A small holding brake hangs under a motor's mounting plate, with a belt pulley between them, and two of these parts keep the distance. The plate's underside and the top of the brake's ears are 23 mm apart. An M3 screw runs up through each ear and into the plate, 27 mm from the shaft on opposite sides; the ears are 10 wide. The pulley's flange turns at 20 mm radius. The brake holds 0.5 N m and mustn't shift when it grips. Clean, dry surroundings inside a cover. 50 a year.

Each spacer only has to be a stiff, square-ended column round its screw, so it is a plain sleeve turned from 6061-T6 bar, 23 mm long with a 3.4 mm bore.

The diameter is the one real choice. At 8 mm it stands fully on the 10 mm ear and keeps 3 mm from the pulley's flange. The brake's 0.5 N m across 54 mm is a side force of 9 N on each. At the plate that makes about 9 x 23 = 210 N mm, and over a section modulus of 49 mm³ it is some 4 MPa, so the screw's clamping keeps the ends tight.

Both outer edges have 0.5 mm chamfers. The bore's edges are drawn sharp and must be deburred at both ends, so that no burr can tilt the sleeve. The ends are faced in the lathe, since two unequal lengths would set the brake askew to its shaft. The part needs no coating in there.

The part in CadQuery (millimetres):

```python
"""Brake spacer."""

import cadquery as cq

CLEAR = {3: 3.4, 4: 4.5, 5: 5.5, 6: 6.6, 8: 9, 10: 11}
LEAD_IN = 0.5
POST_TOP_Z = 52
BRAKE_Z = (15, 29)


def turned(profile):
    """A solid of revolution about z, from (radius, z) corners."""
    return cq.Workplane("XZ").polyline(profile).close().revolve(360, (0, 0), (0, 1))


def spacer_profile(outside, inside, length):
    r, hole = outside / 2, inside / 2
    return [(hole, 0), (r - LEAD_IN, 0), (r, LEAD_IN), (r, length - LEAD_IN), (r - LEAD_IN, length), (hole, length)]


BRAKE_SPACER_PROFILE = spacer_profile(8, CLEAR[3], POST_TOP_Z - BRAKE_Z[1])

result = turned(BRAKE_SPACER_PROFILE)
```
